A rotor boom hangs under a drone's left wing. This part fills the gap between them and carries the boom's electrical plug, which must mate as the boom is offered up. Rotor lift goes through separate metal bushes, not through this part.

Datum: the boom's axis at mid-length, x forward, z up.

- Boom: oval, 64 wide and 36 high, below.
- Wing underside: z = 25 at x = −120, 21 at −42, 20 at 112, 31 at 215; the leading edge is near x = 236.
- Bushes: 10 mm diameter, upright, at x = 112 and −42.
- Plug at x = 25: flange 53 × 12.5, shell 39.8 × 9.2, two M3 countersunk screws 47 apart. The mating plate's face is at z = 23, inside a wing opening of 61.5 × 18 mm.
- Load: plugging force and handling only.
- Rain, sun, −10 to 45 °C.
- 150 a year.

Top and bottom follow two different curved bodies, and the gap is only 2 to 3.5 mm deep at the bushes. Nylon powder printing makes that shape without a tool, and paint protects it.

It is a ring with 1.6 mm walls, 40 mm wide and 356 long, running from behind the rear bush to the wing's leading edge. Rounded ends ease the airflow. Since no rotor lift passes through it, the inside stays open apart from five 3 mm cross ribs and the bosses.

Rain gets in under the wing, and at the front, where the round end stands partly ahead of the swept leading edge and leaves a slit over 1 mm wide. With no way out, it would stand in the six bays between the ribs and could freeze against the glue. So both side walls have a drain notch in every bay, 4 mm wide and 2 mm high, in the lower edge near the bay's front, where water gathers because the boom leans 1.5° nose-down. Glue that squeezes into a notch is wiped out before it sets.

Round each bush is a 16 mm boss with a 10.2 mm hole, which positions the saddle while it is glued to the boom.

The plug needs to reach into the wing, so a 60 × 17 mm boss rises through the wing's opening to z = 22.5. It stops 0.5 mm short of the mating plate, and the rim 0.5 mm short of the wing, so that the bushes seat first. Powder-printed nylon scatters by about 0.3 mm, and paint and glue add to that. With gaps of 0.2 mm, a high saddle would meet the wing before the bushes do, and take clamping force and rotor lift. The plug stops 0.5 mm short of its full depth, which its contacts allow. A pocket below takes the plug's flange against a 3 mm deck, and the screws sink flush from above.

The part in CadQuery (millimetres):

```python
"""Left saddle. Fills the gap between boom and wing, and holds the boom's plug."""

import math
import cadquery as cq

GLUE = 0.12  # glue line between a skin and what it covers
PLY = 3
CLEAR = {2.2: 2.5, 3: 3.4, 4: 4.5}  # clearance holes
SINK_D = 6.72
ROOT = 250
WING_FRONT, WING_BACK = 327, -188  # leading and trailing edge at the root
FRONT_SWEEP, BACK_SWEEP = 0.32, 0.05
CREST = 0.3  # thickest place of every aerofoil, as a part of its chord
WING_HIGH = {1: 0.08, -1: 0.04}  # upper and lower side, as parts of the chord
MAIN_BOLT, REAR_BOLT = 112, -42  # the boom screws' places along the boom
BOOM_Y = 536
DSUB_FLANGE, DSUB_SHELL, DSUB_R, DSUB_PITCH = (53, 12.5), (39.8, 9.2), 3, 47  # D-sub 9W4, IEC 60807-3 size B; the shell is the plug's outside
DSUB_PLAY = 0.5  # round the shell in its opening
BOOM_Z, BOOM_LEAN = -35, 1.5
BOOM_HALF, BOOM_HIGH = 32, 18  # half width, height
BUSH_D = 10
SADDLE_SPAN, SADDLE_W, SADDLE_WALL = (-120, 236), 40, 1.6
SADDLE_H = 39
SADDLE_GAP = 0.5  # open gap under the wing and under the plug's mating plate, so that the bushes seat first
DRAIN_W, DRAIN_TOP = 4, 16.9  # drain notches; their top is 2 mm above the boom at the wall's inner face
BOOM_PLUG_X, BOOM_PLUG_Z, PLUG_BOSS = 25, 23, (60, 17)


def wing_edges(y):
    return WING_FRONT - FRONT_SWEEP * (y - ROOT), WING_BACK - BACK_SWEEP * (y - ROOT)


def foil_shape(part):
    """An aerofoil at that part of its chord: how far into the elliptic nose, and how far down the tapering back."""
    u = max(part - CREST, 0) / (1 - CREST)
    return max(1 - part / CREST, 0), u * u * (1.5 - 0.5 * u) if u < 1 else 1.5 * u - 0.5


def foil_height(x, front, back, high):
    nose, drop = foil_shape((front - x) / (front - back))
    return high * (front - back) * (math.sqrt(max(1 - nose * nose, 0)) - drop)


def foil_points(front, back, high, inset=0.0, count=18):
    """One side of an aerofoil from nose to back as (x, height), inset from the outer skin."""
    slope = 1.5 * high / (1 - CREST)
    end, points = back + inset * math.cos(math.atan(slope)) / slope, [(front - inset, 0)]
    for k in range(1, count + 1):
        x = front - (front - end) * (1 - math.cos(k * math.pi / 2 / count))
        tilt = math.atan2(foil_height(x - 0.01, front, back, high) - foil_height(x + 0.01, front, back, high), 0.02)
        points.append((x - inset * math.sin(tilt), foil_height(x, front, back, high) - inset * math.cos(tilt) if k < count else 0))
    return points


def curve(points):
    return cq.Edge.makeSpline(points, parameters=list(range(len(points))))


def wing_side(y, side, inset):
    return [cq.Vector(x, y, side * h) for x, h in foil_points(*wing_edges(y), WING_HIGH[side], inset)]


def wing_section(y, inset):
    upper, lower = (wing_side(y, side, inset) for side in (1, -1))
    return cq.Wire.assembleEdges([curve(upper), cq.Edge.makeLine(upper[-1], lower[-1]), curve(lower)])


def wing_body(start, end, inset=0.0):
    return cq.Solid.makeLoft([wing_section(y, inset) for y in (start, end)], True)


BOOM_AT = cq.Location((0, BOOM_Y, BOOM_Z), (0, 1, 0), BOOM_LEAN)


def plug_block(length, width, radius, height):
    """A block with rounded corners, standing on the boom's axis at the plug."""
    return (
        cq.Workplane("XY", origin=(BOOM_PLUG_X, 0, 0))
        .box(length, width, height, centered=(True, True, False))
        .edges("|Z")
        .fillet(radius)
    )


start, end = SADDLE_SPAN
middle = (start + end) / 2
deck = BOOM_PLUG_Z - SADDLE_GAP
ribs = (MAIN_BOLT, REAR_BOLT, BOOM_PLUG_X - 28, BOOM_PLUG_X + 28, 175)
bolts = [(MAIN_BOLT, 0), (REAR_BOLT, 0)]

# wall, ribs and bush bosses
saddle = (
    cq.Workplane("XY")
    .moveTo(middle, 0)
    .slot2D(end - start, SADDLE_W)
    .moveTo(middle, 0)
    .slot2D(end - start - 2 * SADDLE_WALL, SADDLE_W - 2 * SADDLE_WALL)
    .extrude(SADDLE_H)
)
saddle = saddle.union(cq.Workplane("XY").pushPoints([(x, 0) for x in ribs]).rect(3, SADDLE_W - 1).extrude(SADDLE_H))
saddle = saddle.union(cq.Workplane("XY").pushPoints(bolts).circle(BUSH_D / 2 + 3).extrude(SADDLE_H))

# wing above, plug boss, boom below
wing = wing_body(BOOM_Y - 50, BOOM_Y + 50, -SADDLE_GAP).moved(BOOM_AT.inverse)
saddle = saddle.cut(cq.Workplane(obj=wing))
saddle = saddle.union(plug_block(*PLUG_BOSS, 3, deck))
saddle = saddle.cut(cq.Workplane("YZ").ellipse(BOOM_HALF + GLUE, BOOM_HIGH + GLUE).extrude(300, both=True))

# drains both side walls near each bay's front
drains = [(x, 0) for x in (*(rib - 4 for rib in ribs), end - 23)]
saddle = saddle.cut(cq.Workplane("XY").pushPoints(drains).box(DRAIN_W, SADDLE_W + 2, 2 * DRAIN_TOP))

# plug's flange, shell and screws
saddle = saddle.cut(plug_block(DSUB_FLANGE[0] + 0.6, DSUB_FLANGE[1] + 0.6, 1, deck - PLY))
saddle = saddle.cut(plug_block(*(size + 2 * DSUB_PLAY for size in DSUB_SHELL), DSUB_R, 40))
saddle = (
    saddle.copyWorkplane(cq.Workplane("XY", origin=(BOOM_PLUG_X, 0, deck)))
    .pushPoints([(DSUB_PITCH / 2, 0), (-DSUB_PITCH / 2, 0)])
    .cskHole(CLEAR[3], SINK_D, 90)
)

# bushes
result = saddle.cut(cq.Workplane("XY").pushPoints(bolts).circle(BUSH_D / 2 + 0.1).extrude(SADDLE_H + 1))
```
